A stepper motor and a peristaltic pump head sit on opposite sides of a 3 mm panel, and this piece joins the motor to the panel's back and keeps both on one axis; the yearly need is 640. From the shaft's axis, the motor has a 42.3 mm square face, four M3 threads 4.5 mm deep on a 31 mm square and a 21.97 mm pilot 2 mm high, while the head's 21.95 mm spigot comes through a wide hole in the panel and ends 1.8 mm behind the panel's back. M3 screws arrive from the front 25.5 mm below the axis, the head's at 6 mm to each side and countersunk panel screws at 16 mm. The next pump is 44 mm to one side, holding torque is 0.26 N m, and the rollers squeeze the tube by only 0.3 mm, so an axis error changes the dose.

The dose depends on the rollers running true in their track, so one bore locates both units. It is reamed to 22 mm through a 4 mm plate: the motor's pilot fills 2 mm from behind and the head's spigot 1.8 mm from the front, with 0.2 mm between them. With the bore at exactly 22 mm, the worst offset is (0.03 + 0.05) / 2 = 0.04 mm, small against the 0.3 mm squeeze.

The plate is DC01, laser cut, then reamed, countersunk and tapped in one jig, and zinc plated with the fits masked. It is 43 mm wide, which leaves 1 mm to the next one.

The motor's screws are countersunk, so the plate lies flat on the panel. The plate reaches 31 mm below the axis, past the motor's edge at 21 mm, so the front screws find four tapped M3 holes there and their tips clear the motor. The two panel screws hold the motor even when the head is off. They stand 32 mm apart, so the holding torque loads each with 260 / 32 = 8 N.

The model, in CadQuery:

```python
"""Pump plate. Carries a pump's motor on two screws of its own. One reamed bore takes the motor's pilot and the head's spigot."""

import cadquery as cq

CLEAR = {3: 3.4, 4: 4.5, 5: 5.5, 8: 9, 12: 13.5}  # clearance holes
NEMA_P = 31
NEMA_PILOT = 22
HEAD_SCREWS, PUMP_PLATE_SCREWS = ([(-u, -25.5), (u, -25.5)] for u in (6, 16))
PUMP_PLATE_W = 43
PUMP_PLATE_V = (-31, 21.5)
PUMP_PLATE_T = 4
SUNK_D = 6.72  # ISO 10642 M3

plate = (
    cq.Workplane("XY", origin=(0, sum(PUMP_PLATE_V) / 2, 0))
    .rect(PUMP_PLATE_W, PUMP_PLATE_V[1] - PUMP_PLATE_V[0])
    .extrude(-PUMP_PLATE_T)
    .edges("|Z")
    .fillet(3)
    .faces(">Z")
    .workplane(origin=(0, 0, 0))
    .hole(NEMA_PILOT)
    .pushPoints(HEAD_SCREWS + PUMP_PLATE_SCREWS)
    .hole(3)
    .rarray(NEMA_P, NEMA_P, 2, 2)
    .cskHole(CLEAR[3], SUNK_D, 90)
)

result = plate
```
